In this pump head three acetal rollers run between a central motor shaft and a tube that lies round them. Something must keep them a third of a turn apart, and hold them together while the tube is changed. That is the carrier's whole job: the squeeze of the tube passes from roller to shaft and not through it.

What it meets, measured from the shaft axis:
- shaft, 2.3 mm across, which slides in and out as the head goes on and off, and turns at up to 2,830 rpm;
- rollers on a circle of 6.75 mm radius, each 11.2 mm across and 15.3 mm long, with a bore of 2.75 mm at the middle that widens slightly to both ends;
- a round recess in the head's base, 19.4 mm across, on whose floor the carrier turns at up to 240 rpm;
- the cover's roof, 17.2 mm above that floor, over carrier and rollers together.

It runs dry. Yearly quantity: 30,000.

With so little load, one small moulding does the job: a disc with three pins. PA6 runs dry against acetal rollers, and unlike plastics wear each other less than like ones.

The disc is 19 mm across, 0.2 mm clear of the recess all round, and 1.2 mm thick. With the 15.3 mm rollers that leaves 17.2 - 15.3 - 1.2 = 0.7 mm of end play. Its 3.7 mm centre hole stays 0.7 mm clear of the shaft.

The pins are 2.55 mm at the root, 0.2 mm under the rollers' bore. That looseness matters, because shaft and tube must place each roller and not the pin. They are 13 mm long, reaching through most of the roller, with 0.5° of draft and a chamfered tip for threading the rollers on. A flat on the disc's edge, 8.8 mm from the centre, takes the mould's gate, so the scar cannot rub in the recess.

CAD program (FreeCAD, mm):

```python
"""Carrier."""

from math import radians, tan

import FreeCAD as App
import Part
from FreeCAD import Vector

FINE_DRAFT = 0.5
SHAFT_D, ROLLER_D, ROLLERS = 2.3, 11.2, 3
ORBIT = (SHAFT_D + ROLLER_D) / 2
CARRIER_D = 19
CARRIER_T = 1.2
GATE_FLAT = 8.8
PIN_D = 2.55
PIN_L = 13


def drafted(d, height, angle):
    """A round feature that stands on z = 0, and narrows upward by angle."""
    return Part.makeCone(d / 2, d / 2 - height * tan(radians(angle)), height)


pin = drafted(PIN_D, PIN_L, FINE_DRAFT)
pin.translate(Vector(ORBIT, 0, CARRIER_T))

carrier = Part.makeCylinder(CARRIER_D / 2, CARRIER_T)
carrier = carrier.cut(Part.makeBox(CARRIER_D, 2 * CARRIER_D, CARRIER_T,
                                   Vector(-GATE_FLAT - CARRIER_D, -CARRIER_D, 0)))
carrier = carrier.cut(Part.makeCylinder(SHAFT_D / 2 + 0.7, CARRIER_T))
carrier = carrier.multiFuse([pin.rotated(Vector(0, 0, 0), Vector(0, 0, 1), i * 360 / ROLLERS)
                             for i in range(ROLLERS)]).removeSplitter()
pin_tops = [e for e in carrier.Edges if e.CenterOfMass.z > CARRIER_T + PIN_L - 0.01]
carrier = carrier.makeChamfer(0.6, pin_tops)

result = carrier
Part.show(result)
```
